A screw actuator that raises an aircraft's camera cradle pulls and pushes with up to 4 kN, and a removable pin joins each of its eyes to an aluminium fork. The fork is 40 mm wide with an 18 mm gap and 10 mm holes; the eye is 17.6 mm wide with a 10 mm bushed bore and turns on the pin at every stroke. Service must be able to take the pin out from one side with hand tools. There is damp air and vibration, and 24 pins are needed a year.

The pin bends more than it shears. With 4 kN on the eye and half on each 11 mm fork cheek, the moment is 2,000 × (5.5 + 0.2 + 4.4) = 20,200 N mm. On 9.96 mm that is 208 MPa, and the double shear is only 26 MPa. Hardened stainless 420 carries this easily, resists damp and gives the bushed eye a hard surface to turn on.

It is turned, hardened and ground to 9.96 mm, a sliding fit in the 10 mm holes. A head 15 mm across and 3 mm high stops it on one side. On the other, a groove 8 mm across and 1.1 mm wide takes a standard clip. The groove starts 40.2 mm from the head, which leaves 0.2 mm of play over the fork and keeps the thin section out of the load. A 0.8 mm chamfer leads the pin in.

The model, in CadQuery:

```python
"""Clevis pin."""

import cadquery as cq

CLEVIS_HALF = 20
PIN_D = 10

r, grip = PIN_D / 2 - 0.02, 2 * CLEVIS_HALF + 0.2

# groove for a DIN 6799 clip of size 8
profile = [
    (0, 3), (7.5 - 0.5, 3), (7.5, 3 - 0.5), (7.5, 0), (r, 0),
    (r, -grip), (4, -grip), (4, -grip - 1.1), (r, -grip - 1.1),
    (r, -grip - 4 + 0.8), (r - 0.8, -grip - 4), (0, -grip - 4),
]

result = cq.Workplane("XZ").polyline(profile).close().revolve(360, (0, 0, 0), (0, 1, 0))
```
